The battery of our mower goes in from underneath, and the owner changes it at home. Design the cover that closes the bay, carries the pack and keeps out hose water. 20,000 a year.

Datum: the tub's underside, centred on the bay, x forward, z up. The bay's mouth is 48 x 160 mm with 6 mm corners. For the first 3.2 mm it's 1.6 mm wider on every side, to hold a 2.5 mm rubber cord, which seals when squeezed to 1.9 mm. The pack is 44.6 x 156.6 mm and weighs 0.9 kg. Its lower face must stand at z 4, with a folded strap, 3 mm thick, 20 mm wide and 90 mm long, below it. A foam pad presses it down lightly. Bosses for 3.9 mm screws are at (±13, ±91).

The mower can ground here on a kerb with its whole weight, 110 N. Stay above z -15.

The seal decides the shape. A gasket under the plate would leak wherever the plate bows between its four screws. Here a low spigot enters the bay and squeezes the cord sideways, so bowing does no harm. The spigot is 0.3 mm smaller than the mouth on every side, which leaves 1.6 + 0.3 = 1.9 mm for the 2.5 mm cord.

The spigot is a ring with 3 mm walls, 4 mm high. The pack stands on it, and the strap lies folded in the hollow.

The plate is 62 x 200 x 3 mm, moulded in glass-filled PP, which is stiff and doesn't mind water or fertiliser. Five skids, 6 mm deep and ramped at both ends, run along the direction of travel, so a kerb slides past. If one skid takes all 110 N in the middle of the mouth, which is 48 + 2 x 1.6 = 51.2 mm wide at the plate, the bending is 1.4 N m and the stress about 29 MPa, well within the material. The lowest point is z -9.

The part in CadQuery (millimetres):

```python
"""Battery hatch. The brief's datum lies at (-53, 0, 58) here; the axes point the same way."""

import math
import cadquery as cq

WALL = 3
BIG = dict(d=3.9, pilot=3, clear=4.4, boss=8.4)
WELL_Z = 58
BAY_X = -53
BAY_L = 48
BAY_W = 160
BATTERY_Z = 62
HATCH_L, HATCH_W, HATCH_PLAY, HATCH_Z = 62, 200, 0.3, WELL_Z - WALL
HATCH_SCREWS = [(BAY_X + dx, y) for dx in (-13, 13) for y in (-91, 91)]


def tan(degrees):
    return math.tan(math.radians(degrees))


def fin(thick, *profile):
    """A gusset along x from (x, z) corners; it is thickest at the first corner's height."""
    root = profile[0][1]
    sides = [
        cq.Wire.makePolygon(
            [cq.Vector(x, s * (thick / 2 - abs(z - root) * tan(0.5)), z) for x, z in profile],
            close=True,
        )
        for s in (-1, 1)
    ]
    return cq.Workplane(obj=cq.Solid.makeLoft(sides, True))


def bay_slab(out, z0, z1):
    """The outline of the bay's mouth, larger by out all round."""
    outline = cq.Sketch().rect(BAY_L + 2 * out, BAY_W + 2 * out).vertices().fillet(6 + out)
    plane = cq.Plane(origin=(BAY_X, 0, z0), xDir=(1, 0, 0), normal=(0, 0, z1 - z0))
    return cq.Workplane(plane).placeSketch(outline).extrude(abs(z1 - z0), taper=1)


hatch = (
    cq.Workplane("XY", origin=(BAY_X, 0, HATCH_Z))
    .rect(HATCH_L, HATCH_W)
    .extrude(WELL_Z - HATCH_Z)
    .edges("|Z")
    .fillet(12)
)

# the spigot, which carries the pack
spigot = bay_slab(-HATCH_PLAY, WELL_Z, BATTERY_Z).cut(bay_slab(-HATCH_PLAY - WALL, BATTERY_Z, WELL_Z))
hatch = hatch.union(spigot)

# skids
skid = fin(2.2, (-27, HATCH_Z), (27, HATCH_Z), (19, HATCH_Z - 6), (-19, HATCH_Z - 6))
for k in range(-2, 3):
    hatch = hatch.union(skid.translate((BAY_X, 30 * k, 0)))

screw_holes = (
    cq.Workplane("XY", origin=(0, 0, HATCH_Z))
    .pushPoints(HATCH_SCREWS)
    .circle(BIG["clear"] / 2)
    .extrude(WELL_Z - HATCH_Z)
)
hatch = hatch.cut(screw_holes)

result = hatch
```
